This plate gives a dividing head its quick steps of 15 degrees. It turns with the spindle, and a pin from behind locates it. Its rear face is the datum.

The spindle has a 36 mm seat, 9 mm long, in front of a 61.5 mm collar with three tapped M4 holes at 24 mm radius. A work flange screws up against the plate's front with a hub of 30 mm bore and 60 mm outside. It must land on the plate, and the plate must hold it square.

The pin works at 47.5 mm radius. It tapers by 1 in 10, enters 5 mm and is 5.5 mm in diameter at the rear face. A spindle lock carries the cut; if it slips, the pin puts 530 N on one hole. A fixed pointer, 56 mm from the axis, covers the first 2.9 mm of the rim and must read single degrees. Expect chips, coolant and years of use. 1,500 a year.

The plate needs 24 positions without play, a rim that reads in degrees and a true face for the flange. It is turned from 42CrMo4, ground on both faces and nitrided after the holes are cut. Nitriding hardens the holes for wear, without a quench that would move them.

The holes share the pin's 1 in 10 taper, which takes up the play. They are 7 mm deep in a 9.5 mm plate, so the front stays closed to chips. At 530 N the pressure is about 530 / (5.25 x 5) = 20 MPa.

The thickness also puts the front face 0.5 mm beyond the spindle's seat, so the flange lands on the plate. Three countersunk M4 screws lie below that face, under the hub.

At 111 mm in diameter, the rim passes about 0.5 mm under the pointer. It carries 360 vee marks, 0.1 mm deep. They are 3.5, 4.2 and 5 mm long, so all of them show beyond the pointer's tip. With marks alone, the 36 long ones would look alike, and an angle could be counted but not read. So the long marks carry figures from 0 to 350, 2.5 mm high, in the 4 mm between those marks and the front chamfer. A number of three figures takes about 6 mm of the 9.7 mm from one long mark to the next. Each number is engraved with a flat floor, 0.2 mm deep in the middle. The rim falls away by about 0.08 mm toward the ends of the longest, which leaves over 0.1 mm there.

The model, in CadQuery:

```python
"""Direct plate."""

import cadquery as cq

CLEAR = {4: 4.5, 5: 5.5, 6: 6.6, 10: 11}
SUNK_HEAD = 9.2  # countersink for ISO 10642 M4
EDGE = 0.5
DIAL_BORE = 36
DIAL_D = 111
DIAL_T = 9.5
DIAL_SCREWS, DIAL_HOLES, DIAL_DRILL = (24, 3), 24, (4.8, 7)
DIAL_HOLE_D, DIAL_TAPER, DIAL_TAPER_L = 5.5, 0.1, 6  # holes and pin share a self-holding taper of 1 in 10
MARK_DEPTH, MARK_LENGTHS = 0.1, (3.5, 4.2, 5)
FIGURE_H, FIGURE_DEPTH = 2.5, 0.2
FIGURE_Z = (MARK_LENGTHS[2] + DIAL_T - EDGE) / 2  # midway between the long marks and the front chamfer
PINION_Z = 57
PINION_MODULE = 0.6
PINION_TEETH = 17
PINION_R = PINION_MODULE * PINION_TEETH / 2
PIN_D = 10
PIN_Z = PINION_Z - PINION_R + PINION_MODULE - PIN_D / 2


def mark_length(degree, lengths):
    return lengths[(degree % 5 == 0) + (degree % 10 == 0)]


plate = (
    cq.Workplane("XY")
    .circle(DIAL_D / 2)
    .circle(DIAL_BORE / 2)
    .extrude(DIAL_T)
    .faces(">Z")
    .edges()
    .chamfer(EDGE)
    .faces("<Z")
    .edges(cq.selectors.RadiusNthSelector(0))
    .chamfer(EDGE)
    .faces(">Z")
    .workplane(origin=(0, 0, DIAL_T))
    .polarArray(DIAL_SCREWS[0], 0, 360, DIAL_SCREWS[1])
    .cskHole(CLEAR[4], SUNK_HEAD, 90)
)

drill_r, drill_depth = DIAL_DRILL[0] / 2, DIAL_DRILL[1]
taper_end_r = (DIAL_HOLE_D - DIAL_TAPER * DIAL_TAPER_L) / 2
pin_hole = (
    cq.Workplane("XZ")
    .polyline(
        [
            (0, 0),
            (DIAL_HOLE_D / 2, 0),
            (taper_end_r, DIAL_TAPER_L),
            (drill_r, DIAL_TAPER_L),
            (drill_r, drill_depth),
            (0, drill_depth),
        ]
    )
    .close()
    .revolve(360, (0, 0), (0, 1))
)
plate = plate.cut(cq.Workplane("XY").polarArray(PIN_Z, 0, 360, DIAL_HOLES).eachpoint(pin_hole.val()))

for length in MARK_LENGTHS:  # the degrees, as 90 degree vees
    places = [
        cq.Location((0, 0, 0), (0, 0, 1), a) * cq.Location((DIAL_D / 2, 0, 0))
        for a in range(360)
        if mark_length(a, MARK_LENGTHS) == length
    ]
    plate = plate.cut(cq.Workplane("XY").pushPoints(places).polygon(4, 2 * MARK_DEPTH).extrude(length))

figures = []
for a in range(0, 360, 10):  # the figures, with their feet toward the long marks
    figure = cq.Workplane("YZ").text(str(a), 1.4 * FIGURE_H, 2 * FIGURE_DEPTH).val()  # a font's size is about 1.4 times its figures
    centred = cq.Location(cq.Vector(DIAL_D / 2, 0, FIGURE_Z) - figure.BoundingBox().center)
    figures.append(figure.moved(cq.Location((0, 0, 0), (0, 0, 1), a) * centred))
plate = plate.cut(cq.Compound.makeCompound(figures))

result = plate
```
